The spring of a pump's regulator needs a housing that can be screwed off and lets the fitter set the spring from outside. Datum: the outer face of a soft sealing ring, 22 x 27 mm, on the valve body.

Inwards, the body has an M22 x 1.5 thread. A spool head, 19 mm across, rests 15 mm inside the datum and must be stopped after moving 2 mm outwards.

Outwards, the spring is 15 mm across. It ends in a sliding seat 15.9 mm across and 4 mm thick, which carries an O-ring. The seat's outer face must travel from 33.5 to 44 mm outside the datum. An M8 set screw, 30 mm long, pushes it with up to about 480 N and is locked by an M8 nut.

Inside there is only drained oil at up to 4 bar. We build 1,200 a year.

Pressure inside is low, so the spring force and the threads size this part. It is turned from 27 mm hexagon bar in free-cutting steel and zinc-plated, so the spanner faces come with the bar.

- The M22 x 1.5 stub reaches 13 mm inside the datum. Its end ring stops the spool head after the 2 mm asked for.
- A relief behind the thread leaves a 1 mm collar of full diameter, which centres the sealing ring.
- A 16 mm bore guides the seat and its O-ring. Its floor lies 44 mm outside the datum, where the seat's travel ends. A chamfer at the mouth leads the O-ring in.
- The end wall is 14 mm thick and tapped M8 right through, so the adjuster is well held in every position. It ends in a 16 mm boss, on which the locknut seats.
- The hexagon is interrupted by a 23 mm neck, where the wall is still 3.5 mm.

The model, in build123d:

```python
"""Power bonnet."""

from collections import namedtuple
from math import copysign, radians, tan
from build123d import *

Z = Vector(0, 0, 1)
EDGE, LEAD_IN = 0.5, 1.5  # chamfers: plain, and where a fit enters
BONNET_THREAD = 22
BONNET_STUB = 13
BONNET_BORE = 16
POWER_BONNET_L = 58
BONNET_AF = 27
ADJUSTER_D = 8
Drilling = namedtuple("Drilling", "at along d depth pitch thread seat reamed flat sink", defaults=(0, 0, None, False, False, 0))
DRILL_POINT = tan(radians(20)) / 2
COARSE = {4: 0.7, 5: 0.8, 6: 1, 8: 1.25, 12: 1.75, 14: 2, 16: 2}


def tapped(at, along, d, thread, pitch=None, seat=None, sink=0):
    pitch = pitch or COARSE[d]
    return Drilling(at, along, d, thread + 3 * pitch, pitch, thread, seat, sink=sink)


def drill(holes):
    """Cuts the holes into the piece that is being built."""
    cutters = []
    for h in holes:
        plane, core = Plane(h.at, z_dir=h.along), h.d - h.pitch
        cutters += [Solid.make_cylinder(d / 2, depth, plane) for d, depth in ((core, h.depth), (h.d, h.thread), h.seat or (0, 0)) if depth]
        if not h.flat and core < 25:
            cutters.append(Solid.make_cone(core / 2, 0, core * DRILL_POINT, plane.offset(h.depth)))
        if h.sink:
            cutters.append(Solid.make_cone(h.sink / 2, 0, h.sink / 2, plane))
    add(cutters, mode=Mode.SUBTRACT)


def outline(points, plane=Plane.XZ):
    """A face through the points; a third number is the radius of the arc that ends there, positive if clockwise."""
    with BuildSketch(plane) as sketch:
        with BuildLine():
            for a, b in zip(points, points[1:] + points[:1]):
                RadiusArc(a[:2], b[:2], copysign(max(abs(b[2]), (Vector(b[:2]) - Vector(a[:2])).length / 2), b[2])) if len(b) > 2 else Line(a[:2], b)
        make_face()
    return sketch.sketch


def band(bore, d, start, end):
    """Half section of a ring or a groove."""
    return [(bore / 2, start), (d / 2, start), (d / 2, end), (bore / 2, end)]


def to_axis(profile, plane=Plane.XZ):
    """Half section from a turned profile to its axis."""
    return outline([(0, profile[0][1])] * (profile[0][0] > 0) + profile + [(0, profile[-1][1])] * (profile[-1][0] > 0), plane)


def hexagon(af, start, end):
    """Half section of a hexagon's length, its corners chamfered at 30 degrees."""
    return [(af / 2 - EDGE, start), (af / 2 + 2.5, start + 1.7), (af / 2 + 2.5, end - 1.7), (af / 2 - EDGE, end)]


def from_hexagon(af, profile, holes):
    with BuildPart() as piece:
        with BuildSketch():
            RegularPolygon(af / 2, 6, major_radius=False)
        extrude(amount=profile[-1][1], both=True)
        revolve(to_axis(profile), mode=Mode.INTERSECT)
        drill(holes)
    return piece.part


BONNET_NOSE = [(BONNET_THREAD / 2 - 1, -BONNET_STUB), (BONNET_THREAD / 2, 1 - BONNET_STUB), (BONNET_THREAD / 2, 0)]
BONNET_RELIEF = band(BONNET_THREAD - 2, BONNET_THREAD + 1, -4, -1)  # leaves a collar that centres the sealing ring
BONNET_MOUTH = [(BONNET_BORE / 2 + EDGE, -BONNET_STUB), (BONNET_BORE / 2, LEAD_IN - BONNET_STUB)]
POWER_BONNET = [*hexagon(BONNET_AF, 0, 19), (11.5, 19), (11.5, 22), *hexagon(BONNET_AF, 26, 47)[1:], (8, 47), (8, POWER_BONNET_L - EDGE), (8 - EDGE, POWER_BONNET_L)]


def bonnet_holes(length, wall):
    return [Drilling((0, 0, -BONNET_STUB), Z, BONNET_BORE, BONNET_STUB + length - wall, flat=True), tapped((0, 0, length), -Z, ADJUSTER_D, wall + 3)]


POWER_BONNET_HOLES = bonnet_holes(POWER_BONNET_L, 14)
profile = POWER_BONNET
holes = POWER_BONNET_HOLES

with BuildPart() as bonnet:
    add(from_hexagon(BONNET_AF, BONNET_NOSE + profile, holes))
    revolve(outline(BONNET_RELIEF), mode=Mode.SUBTRACT)
    revolve(to_axis(BONNET_MOUTH), mode=Mode.SUBTRACT)

result = bonnet.part
```
